A mast slides on guide blocks inside a cage, and no two welded masts come out equally wide. Your part fills the gap between the cage's flat wall and a pair of blocks, so that tightening the screws doesn't strain the guides. The gap is 2.5 mm nominally, and must be matched to each mast at assembly.

The two blocks sit side by side, centres 130 mm apart. Each has a flat top 90 mm across the rail and 70 along it, with four M10 screws, 72 mm across by 52 along, which pass through the wall and your part. Two 10 mm pins stand out of the wall and touch the outer side of one block, to locate it. In a buffer stop the pair is pressed against the wall with up to 80 kN. Oil from the guides gets everywhere. Eight per machine, 160 a year.

Thickness is the one dimension that matters here, and it differs from mast to mast. I laser-cut the blank from 3 mm S235 sheet and grind both faces until it fits, nominally 2.5 mm. The sheet may be 0.2 mm thin, and cleaning up both faces takes about 0.1 mm, so of the 0.5 mm I count on only 0.2 mm for a wider gap, but on any amount for a narrower one. For a gap over 2.7 mm I start from 4 mm sheet. A stack of thin foils would also fill the gap, but it is springy and easily loses a leaf.

One piece serves both blocks, so they share one thickness and stay in one plane. It is 220 by 70 mm, exactly the outline of the two tops. With the eight holes taken off, 80 kN presses on about 12,000 mm², under 7 MPa, so mild steel needs no hardening.

The holes are 11 mm, a normal clearance on M10, because the blocks are located elsewhere. Their play of 0.5 mm each way also lets the shim give way to the two pins, which its end just touches. The faces are left bare and oiled, as paint would spoil the fit.

The model, in build123d:

```python
"""Block shim."""

from functools import cache
from types import SimpleNamespace
from build123d import *

CUT = Mode.SUBTRACT


def grid(xs, ys):
    return [(x, y) for x in xs for y in ys]


def pair(half, middle=0):
    return (middle - half, middle + half)


CLEAR = {5: 5.5, 6: 6.6, 8: 9, 10: 11, 12: 13.5, 16: 17.5, 20: 22, 24: 26}
GUIDE_30 = SimpleNamespace(rail_w=28, rail_h=26, height=42, under=6, width=90, length=97, body=70, flange=16, holes=grid(pair(26), pair(36)))
LIFT_RAILS_Y = pair(65)
SHIM, SHIM_T = (220, 70), 2.5  # ground from 3 to suit the mast, so that the cage doesn't strain the blocks


def holes(d, points):
    """Round holes in the sketch that is open."""
    with Locations(*points):
        Circle(d / 2, mode=CUT)


def plate(size, thickness, radius, *patterns):
    """A rectangular plate on z = 0 with patterns of through holes: (diameter, points)."""
    with BuildPart() as part:
        with BuildSketch():
            RectangleRounded(*size, radius)
            for d, points in patterns:
                holes(d, points)
        extrude(amount=thickness)
    return part.part


@cache
def make_block_shim():
    """Lies between the cage's wall and two guide blocks."""
    return plate(SHIM, SHIM_T, 3, (CLEAR[10], [(y + across, along) for y in LIFT_RAILS_Y for along, across in GUIDE_30.holes]))


result = make_block_shim()
```
